- The rear lid of a hoist's hand control. It comes off for wiring, while buttons and switches stay in the front half.
- Datum: y 0 at the top of the control, downward negative; z toward the operator.
- The joint with the front half is an arc seen from the side, through (y, z) = (0, -31), (-160, -19.5) and (-300, 3.5), with a 1 mm rubber strip in it. The outside carries on the front half's shape, about 50 mm wide.
- The front half has four posts, 6 mm across with pilot holes for 2.9 mm screws. They end at z 3, at x ±12, y -118 and -208.
- A switch block fills x ±15, y -134 to -194, back to z -15.
- A separate cap closes the top on a slanting joint.
- Held in gloves, dropped on concrete, hosed. 24 V inside; flame-retardant. 3,000 a year.

A curved, hollow lid that is dropped and hosed suits a moulding in ABS V0, which is tough and flame-retardant. The wall is 2.5 mm throughout, and the mould parts along the curved joint.

The screws must not crush the rubber strip. Four wells therefore run from the back to z 3, where their ends meet the front half's posts. Plastic stops on plastic, and the gap for the strip is always alike. That gap is 1 mm, in which a strip cut 1 mm thick would not be squeezed at all, and the joint would leak under a hose. The strip's designer is therefore asked for closed-cell sponge rubber 1.5 mm thick, which the gap squeezes by a third, to the brief's 1 mm. Each well is 9.2 mm across with a 6 mm bore for the screw's head and a 3 mm floor, so short screws are enough and their heads lie deep inside the grip. The wells stand above and below the switch block. Through the 3.2 mm holes in their floors, water from a hose could pass the screws into the grip, so each screw has a rubber O-ring 3 x 1.5 mm under its head. Squeezed by about a quarter, the ring fills the 6 mm bore round the screw and stops the head. A ring 1 mm thick would be crushed to less than half before it did.

A 1.3 mm rib ties each well to the side wall. The ribs reach past the joint, so they locate the strip and guide the lid into the front half before the screws go in.

CAD program (FreeCAD, mm):

```python
"""Pendant back."""

import math
import FreeCAD as App
import Part
from FreeCAD import Vector

CORE_DRAFT = 1
CLEARANCE = {3: 3.2, 4: 4.5, 5: 5.5, 6: 6.6, 8: 9}


def corners(x, y, at=(0, 0)):
    return [(at[0] + i * x, at[1] + j * y) for j in (1, -1) for i in (-1, 1)]


def mirrored(side, x=1, y=1):
    """A closed outline from one of its sides; -1 names the coordinate that changes sign."""
    return [*side, *((x * u, y * v) for u, v in reversed(side))]


PENDANT_ROWS = [(0, 16, -17, 13, 6), (-28, 20, -25, 22, 6), (-56, 23, -33, 27, 7), (-84, 24, -38, 25, 8), (-116, 24, -35, 23, 8),
                (-150, 25, -30, 25, 8), (-186, 25, -27, 27, 8), (-218, 23, -23, 26, 8), (-252, 18, -16, 19, 9)]
CAP_JOINT = ((-55, 27), (-81, -37))  # y and z at the front and at the back
PENDANT_SEAM = ((0, -31), (-160, -19.5), (-300, 3.5))  # y and z on the arc of the lid's joint
PENDANT_WALL = 2.5
NOSE_R = 7
PENDANT_GASKET, PENDANT_BOSS, PENDANT_WELL, LID_ROOT, LID_RIB, LID_RIB_TIPS = 1, 6, 9.2, -40, 1.3, (-20, -20, -9, -9)  # PENDANT_GASKET: the strip as squeezed, from 1.5
CASE_SCREWS = corners(12, 45, (0, -163))
CASE_SEAT = 0  # each screw's head presses an O-ring 3 x 1.5 against it
CASE_BOSS = 3


def slope(angle):
    return math.tan(math.radians(angle))


def boss(d, root, tip, at, draft=1.5):
    """A cast boss that is d across at its tip."""
    return [Part.makeCone(d / 2 + (tip - root) * slope(draft), d / 2, tip - root, Vector(x, y, root)) for x, y in at]


def outline(points, r):
    """A closed wire through the points, its corners rounded."""
    arcs = []
    for i, p in enumerate(points):
        a = (points[i - 1] - p).normalize()
        b = (points[(i + 1) % len(points)] - p).normalize()
        half = a.getAngle(b) / 2
        reach = r / math.tan(half)
        middle = (a + b).normalize() * (r / math.sin(half) - r)
        arcs.append((p + a * reach, p + middle, p + b * reach))
    edges = []
    for i, arc in enumerate(arcs):
        edges.append(Part.Arc(*arc).toShape())
        edges.append(Part.LineSegment(arc[2], arcs[(i + 1) % len(arcs)][0]).toShape())
    return Part.Wire(edges)


def rib(x, y, width, root, tip, draft=CORE_DRAFT):
    """A drafted rib from x to 3 * x, width across at its tip."""
    foot = width / 2 + (tip - root) * slope(draft)
    points = [Vector(x, y - foot, root), Vector(x, y + foot, root), Vector(x, y + width / 2, tip), Vector(x, y - width / 2, tip)]
    return Part.Face(Part.makePolygon(points + points[:1])).extrude(Vector(2 * x, 0, 0))


def pendant_shell(inset, nose):
    """The grip's shape, or the room in it; its sides narrow toward the face."""
    sections = []
    for k, (y, half, back, front, r) in enumerate(PENDANT_ROWS):
        side = [(half - inset, back + inset), (half - inset - (front - back - 2 * inset) * slope(CORE_DRAFT), front - inset)]
        tilt = 0
        if k == 0:
            y -= inset
        if k == len(PENDANT_ROWS) - 1:
            y += inset
            tilt = math.radians(2)
        points = [Vector(u, y + v * math.sin(tilt), v * math.cos(tilt)) for u, v in mirrored(side, x=-1)]
        sections.append(outline(points, r - inset))
    shell = Part.makeLoft(sections, True, False, False, 8)
    end = min(shell.Faces, key=lambda f: f.CenterOfMass.y)
    return shell.makeFillet(nose, end.Edges)


def behind_seam(gap=0):
    start, middle, end = [Vector(-100, y, z - gap) for y, z in PENDANT_SEAM]
    arc = Part.Arc(start, middle, end).toShape()
    rest = Part.makePolygon([end, Vector(-100, end.y, -100 - gap), Vector(-100, start.y, -100 - gap), start])
    return Part.Face(Part.Wire([arc] + rest.Edges)).extrude(Vector(200, 0, 0))


def below_cap_joint():
    """The case's side of the slanting joint between cap and case."""
    (y0, z0), (y1, z1) = CAP_JOINT
    joint = App.Placement(Vector(0, y0, z0), App.Rotation(Vector(0, 0, 1), Vector(0, z0 - z1, y1 - y0)))
    return Part.makeBox(200, 400, 300, Vector(-100, -200, -300)).transformed(joint.toMatrix())


inside = pendant_shell(PENDANT_WALL, NOSE_R - PENDANT_WALL)
case = pendant_shell(0, NOSE_R).cut(inside).common(below_cap_joint())
back = case.common(behind_seam(PENDANT_GASKET))

posts = boss(PENDANT_WELL, LID_ROOT, CASE_BOSS, CASE_SCREWS, draft=0.7)
for (x, y), tip in zip(CASE_SCREWS, LID_RIB_TIPS):  # they reach past the joint, and locate gasket and case
    posts.append(rib(x, y, LID_RIB, LID_ROOT, tip, draft=0.7))
back = back.fuse(posts[0].multiFuse(posts[1:]).common(inside))

for well in boss(PENDANT_BOSS, LID_ROOT, CASE_SEAT, CASE_SCREWS, 0.7):
    back = back.cut(well)
for x, y in CASE_SCREWS:
    back = back.cut(Part.makeCylinder(CLEARANCE[3] / 2, CASE_BOSS - CASE_SEAT, Vector(x, y, CASE_SEAT)))

result = back
Part.show(result)
```
